An M6 stud passes down through the deck of a mine robot and moves a few millimetres in use. A foam washer wipes it and keeps water out of the body. Design the cover that holds this washer down.

- Deck: flat painted steel sheet, with an 8 mm hole for the stud.
- Washer: 16 mm across and 3 mm thick when free, to be squeezed by about a third.
- The stud rises by 3 mm, falls by 2.5 mm and leans by up to 0.75 degrees; nothing may rub on it but the foam.
- A crossbar above can come down to 5.9 mm over the deck.
- A wall stands 17 mm from the stud's axis.
- No load beyond the foam's push. Nothing may pierce the deck, as each hole is a leak.
- Wet coal dust, firedamp, no light alloy.

We need 120 a year.

With so little load and no holes allowed, the cap is simply glued to the deck. It is turned from stainless 303 bar, which cuts well and needs no coating.

Height is the tight dimension. The cap is 4.6 mm high, so 1.3 mm remain under the crossbar at its lowest. From below, a recess 2.1 mm deep squeezes the 3 mm foam by 30 %. That leaves a roof of 2.5 mm.

The recess is 18 mm across, which gives the foam 1 mm all round to spread into. Outside, 22 mm leaves a 2 mm rim to carry the glue, and the wall is still 6 mm away.

The hole is 8 mm, like the deck's, so the 6 mm stud has 1 mm on every side for its lean and only the foam touches it. A 0.5 mm chamfer takes the sharp edge off the top.

The part in build123d (millimetres):

```python
"""Stud cap. Stands on the deck, z = 0, and holds the stud's seal down."""

import math
from build123d import *

EDGE = 0.5  # chamfer on the top's outer edge
STUD_HOLE = 8
STUD_SEAL_D = 16
STUD_CAP_D, STUD_CAP_H, STUD_CAP_ROOM = 22, 4.6, 2.1
UP = (0, 0, 1)
DOWN = (0, 0, -1)
RIGHT = (1, 0, 0)
LEFT = (-1, 0, 0)
FAR = (0, 1, 0)
ON = (Align.CENTER, Align.CENTER, Align.MIN)


def facing(point, way=UP, across=None):
    """A place whose z points along way."""
    return Plane(point, x_dir=across or (FAR if way in (RIGHT, LEFT) else RIGHT), z_dir=way).location


def rims(shape, diameter, *heights):
    """The circular edges of that diameter about z, at those heights."""
    circles = shape.edges().filter_by(GeomType.CIRCLE)
    return [e for e in circles if abs(e.radius - diameter / 2) < 0.004 and math.hypot(e.arc_center.X, e.arc_center.Y) < 0.01 and any(abs(e.arc_center.Z - z) < 0.01 for z in heights)]


with BuildPart() as cap:
    Cylinder(STUD_CAP_D / 2, STUD_CAP_H, align=ON)
    chamfer(rims(cap, STUD_CAP_D, STUD_CAP_H), EDGE)
    with Locations(facing((0, 0, 0), DOWN)):
        CounterBoreHole(STUD_HOLE / 2, STUD_SEAL_D / 2 + 1, STUD_CAP_ROOM)

result = cap.part
```
